- Closes the top of a drone's slide-in battery pack for good, once cell and circuit are inside.
- Datum: middle of the pack's lower front edge; y rearward, z up; mm.
- Tray: rim at z 11.5, 29 wide and 70.8 long. In its sides, at y 10.9 and 60.7, are four recesses, 7.2 wide, 1.3 deep and open upward, with floors at x ±13.2 that go down to z 4.2. On each floor a barb, 4 wide, stands out by 0.5, with its catching face downward at z 5.8.
- Inside: an upright circuit board, its rear face at y 3.1 and its top at z 11.3, and the cell, with its top at z 10.0 from y 15.8 to 55.8. The board must be kept upright; the cell is taped down and may swell.
- A red charging light on the board's rear face, at x −4.8, must be seen from above.
- Drone's bay: ribs pass at z 12.65 as the pack slides in nose first.
- 300,000 a year.

The tray's barbs call for four clips. Each is 7 mm wide and 1.25 mm thick, and hangs 7.2 mm down in its recess, flush with the pack's side. A window in it snaps over the barb. Springing out by 0.48 mm over a free length of 5.7 mm strains the root by about 2.8 %, which ABS takes in a joint that is closed once. Two slides in the mould form the windows.

The plate is 0.9 mm thick, so the pack ends at z 12.4, a quarter of a millimetre under the bay's ribs. Its nose has a chamfer, about 1.0 long and 0.5 high, to find its way under them.

A short rib comes down 0.1 mm behind the board and keeps it upright. A long one over the cell ends 0.7 mm above it, which limits its movement and leaves room for swelling. A 2 mm hole, 2.5 mm behind the board's face, shows the charging light.

The model, in CadQuery:

```python
"""Battery lid."""

import math
import cadquery as cq

THIN = 0.9
RIB_DRAFT = 0.6
SEAM = 0.1
BAY_FLOOR = 15.1
TAIL_Y, TAIL_LEAN = 57, 0.16  # the tail at the bay's floor, and how it leans back
PACK_AT, PACK_HALF, PACK_H = (0, -12, BAY_FLOOR), 14.5, 12.4
PACK_L = TAIL_Y - PACK_AT[1]
CLIP_Y = (10.9, 60.7)
CLIP_W = 7
CLIP_H = 7.2
CLIP_T = 1.2
BARB_W = 4
BOARD_RIB_X = (-7, -3)
PACK_LEAD = (1.2, 0.6)
CELL_SIZE = (25, 40, 8)
CELL_Y = 15.8
SOLDER_ROOM = 1.4  # between the pack's front wall and its board, for the joints of the cell's leads
CHARGE_LAMP, SIGHT_HOLE_Y, SIGHT_HOLE_D = (4.8, -0.2), 5.6, 2  # the red lamp on the pack board, and the hole in the lid that shows it
BOARD_T = 0.8

LID_Z = PACK_H - THIN
PACK_BOARD_Y = THIN + SOLDER_ROOM
BOARD_RIB_Y = PACK_BOARD_Y + BOARD_T + SEAM
CLIP_X, BARB_Z = PACK_HALF - CLIP_T - SEAM, LID_Z - CLIP_H + 1.5  # the floor of a clip's recess, and the face of its barb

# the plate, its corners eased
spread = (LID_Z - PACK_H) * math.tan(math.radians(RIB_DRAFT))
half, front, tail = PACK_HALF + spread, -spread, PACK_L + LID_Z * TAIL_LEAN
ease = 0.5 * math.sqrt(2)
lid = (
    cq.Workplane("XY", origin=(0, 0, LID_Z))
    .moveTo(half - ease, front)
    .bezier([(half, front), (half, front + ease)], includeCurrent=True)
    .lineTo(half, tail - ease)
    .bezier([(half, tail), (half - ease, tail)], includeCurrent=True)
    .lineTo(-half + ease, tail)
    .bezier([(-half, tail), (-half, tail - ease)], includeCurrent=True)
    .lineTo(-half, front + ease)
    .bezier([(-half, front), (-half + ease, front)], includeCurrent=True)
    .close()
    .extrude(THIN)
)

long, high = PACK_LEAD
lead = (
    cq.Workplane("YZ")
    .polyline([(-0.1, PACK_H + 0.1), (long, PACK_H + 0.1), (-0.1, PACK_H - high)])
    .close()
    .extrude(PACK_HALF + 1, both=True)
)
lid = lid.cut(lead)

# the clips, and the windows for their barbs
clip_x0, clip_x1 = CLIP_X + 0.02, PACK_HALF - 0.03
clip_x = (clip_x0 + clip_x1) / 2
clips = (
    cq.Workplane("XY", origin=(0, 0, LID_Z + 0.1))
    .pushPoints([(side * clip_x, y) for y in CLIP_Y for side in (1, -1)])
    .rect(clip_x1 - clip_x0, CLIP_W)
    .extrude(-(CLIP_H + 0.1), taper=RIB_DRAFT)
)
window_x = (CLIP_X + PACK_HALF) / 2
windows = (
    cq.Workplane("XY", origin=(0, 0, BARB_Z - 0.03))
    .pushPoints([(side * window_x, y) for y in CLIP_Y for side in (1, -1)])
    .rect(PACK_HALF - CLIP_X + 2, BARB_W + 2 * SEAM)
    .extrude(LID_Z - 1 - (BARB_Z - 0.03))
)
lid = lid.union(clips).cut(windows)

# a rib behind the board, and one over the cell
board_rib = cq.Workplane("XY", origin=(BOARD_RIB_X[0], BOARD_RIB_Y, LID_Z - 1)).box(
    BOARD_RIB_X[1] - BOARD_RIB_X[0], THIN, 1.1, centered=False
)
cell_rib = cq.Workplane("XY", origin=(-0.5, CELL_Y + 4, LID_Z - 0.8)).box(
    1, CELL_SIZE[1] - 8, 0.9, centered=False
)
lid = lid.union(board_rib).union(cell_rib)

# the sight hole over the charging lamp, whose board faces the cell
sight_hole = (
    cq.Workplane("XY", origin=(-CHARGE_LAMP[0], SIGHT_HOLE_Y, LID_Z - 0.1))
    .circle(SIGHT_HOLE_D / 2)
    .extrude(THIN + 0.2)
)
lid = lid.cut(sight_hole)

result = lid
```
